- Holds two rubber blades and gathers dirty water between them for suction, behind a floor-cleaning robot.
- Datum: x from the middle, y forward from the line of the two fixing knobs, z from the blades' lower edge. Millimetres.
- Carrier plate: top at z = 49, reaching back to y = -16; M6 threads at (±45, 0). The bar comes off without tools; its pitch and roll are adjustable.
- Front blade: straight, at y = -24; M4 screws at x = ±47, ±141, ±235.
- Rear blade: 3 thick, 54 high, bends to shape, about 620 wide when fitted; M4 screws at x = ±32, ±85, ±256.
- All blade screws at z = 27.
- Suction pipe: 32 across, leaning 32° forward; mouth at (0, -73, 11).
- Skirt above, when raised: z = 63.
- Loads: a finger caught under the skirt, 25 N; a foot, 65 N.
- Dirty water, grit. 200 a year.

Water must run to one place, so the rear seat comes to a nose in the middle, round the pipe's mouth, and its ends sweep forward at 45° to turn water inward.

That shape, with a hollow under it, suits a sand casting in A356: one simple pattern serves 200 a year, where milling would cut away most of a block. The channel is 30 mm deep with 2° of draft, under an 8 mm roof, with walls of about 6 mm. The blade seats are then routed true, and the M4 holes tapped.

The bar is 38 mm high, from z = 19 to 57, so it clears the skirt by 6 mm. In front a tongue 6.5 mm thick lies over the carrier. Its two 6.6 mm slots are open forward, so the bar slides off once the knobs are slack. Four M6 threads beside the slots take levelling screws that stand on the carrier.

CAD program (CadQuery, mm):

```python
"""Squeegee bar. The origin lies 119 forward of the knobs' line and 65 below the blades' lower edge: the brief's y is y + 119 here, and its z is z - 65."""

import math
import cadquery as cq

BLADE_LOW = 65
BLADE_TOP = 119
BAR_LOW, BAR_TOP, BAR_ROOF, BAR_WALL, BAR_FRONT = 84, 122, 8, 6, -143
SEAT = [(0, -218), (60, -186), (244, -168)]  # rear blade's seat: nose, flank, wing
SEAT_R, SWEEP_BACK = 18, 45  # the ends sweep forward at this angle
BAR_END = 263
STRAP_SCREWS = (32, 85, 256)
FRONT_SCREWS = (-235, -141, -47, 47, 141, 235)
BAR_SCREW_Z = (BLADE_LOW + BLADE_TOP) / 2  # so the rear blade turns over, and wears on four edges
TONGUE_W, TONGUE_Y, TONGUE_T, KNOB_X, KNOB_Y = 124, -103, 6.5, 45, -119
LEVEL_SCREWS = [(k * (KNOB_X + off), KNOB_Y - off) for k in (-1, 1) for off in (-10, 10)]  # the bar stands on a pair astride each knob, which set its pitch and roll
SUCTION_MOUTH = (-192, 76)
SUCTION_LEAN = 32
SUCTION_D = 32
SUCTION_L = 92
SIDES = (-1, 1)


def both_sides(half):
    """Points from tip to tip, given those from the middle to the right tip."""
    return [(-x, y) for x, y in half[:0:-1]] + half


def on_seat(x):
    """A plane on the rear blade's screw line, with its normal pointing out."""
    points = SEAT + [(SEAT[-1][0] + 100, SEAT[-1][1] + 100 * math.tan(math.radians(SWEEP_BACK)))]
    (x0, y0), (x1, y1) = next(pair for pair in zip(points, points[1:]) if abs(x) < pair[1][0])
    normal = (math.copysign(y1 - y0, x), x0 - x1, 0)
    return cq.Plane((x, y0 + (y1 - y0) * (abs(x) - x0) / (x1 - x0), BAR_SCREW_Z), (0, 0, 1), normal)


def bar_slab(low):
    """The bar's outline, from this height to the bar's top."""
    x, y = SEAT[-1]
    half = SEAT + [(BAR_END, y + (BAR_END - x) * math.tan(math.radians(SWEEP_BACK))), (BAR_END, BAR_FRONT)]
    return (
        cq.Workplane("XY", origin=(0, 0, low))
        .polyline(both_sides(half))
        .close()
        .extrude(BAR_TOP - low)
        .edges("|Z")
        .filter(lambda e: e.Center().y < SEAT[-1][1] + 1)
        .fillet(SEAT_R)
    )


def channel_core():
    """The cast channel, open at its mouth."""
    (_, nose), (fx, fy), (wx, wy) = SEAT
    w, end = BAR_WALL, 225
    half = [(0, nose + 1.14 * w), (fx - 0.3 * w, fy + w), (end, fy + w + (wy - fy) * (end - fx) / (wx - fx)), (end, BAR_FRONT - w)]
    points = both_sides(half)
    outline = cq.Sketch().polygon(points + points[:1]).vertices().fillet(4).reset()
    return (
        cq.Workplane("XY", origin=(0, 0, BAR_LOW))
        .placeSketch(outline)
        .extrude(BAR_TOP - BAR_ROOF - BAR_LOW, taper=2)
        .faces(">Z")
        .edges()
        .fillet(2.5)
    )


def bar_roof():
    """The bar's outline, with the tongue that the knobs clamp."""
    tongue = (
        cq.Workplane("XY", origin=(0, (TONGUE_Y + BAR_FRONT) / 2, BAR_TOP - TONGUE_T))
        .rect(TONGUE_W, TONGUE_Y - BAR_FRONT)
        .extrude(TONGUE_T)
    )
    return (
        bar_slab(BAR_TOP - TONGUE_T)
        .union(tongue)
        .edges("|Z")
        .filter(lambda e: abs(abs(e.Center().x) - TONGUE_W / 2) < 0.01 and e.Center().y > BAR_FRONT - 1)
        .fillet(10)
    )


knob_slots = (
    cq.Workplane("XY", origin=(0, 0, BAR_TOP - BAR_ROOF))
    .pushPoints([(k * KNOB_X, KNOB_Y + 15) for k in SIDES])
    .slot2D(30 + 6.6, 6.6, 90)
    .extrude(BAR_ROOF)
)
suction = (
    cq.Workplane(cq.Plane(cq.Location((0, *SUCTION_MOUTH), (-SUCTION_LEAN, 0, 0))))
    .circle(SUCTION_D / 2 + 0.05)
    .extrude(SUCTION_L)
)
level_holes = (
    cq.Workplane("XY", origin=(0, 0, BAR_LOW))
    .pushPoints(LEVEL_SCREWS)
    .circle(3)
    .extrude(BAR_TOP - BAR_LOW)
)
front_holes = (
    cq.Workplane("XZ", origin=(0, BAR_FRONT, BAR_SCREW_Z))
    .pushPoints([(x, 0) for x in FRONT_SCREWS])
    .circle(2)
    .extrude(11)
)

bar = (
    bar_slab(BAR_LOW)
    .union(bar_roof())  # tongue
    .cut(channel_core())
    .cut(knob_slots)
    .cut(suction)
    .cut(level_holes)
    .cut(front_holes)
)
for x in STRAP_SCREWS:
    for k in SIDES:
        bar = bar.cut(cq.Workplane(on_seat(k * x)).circle(2).extrude(-11))

result = bar
```
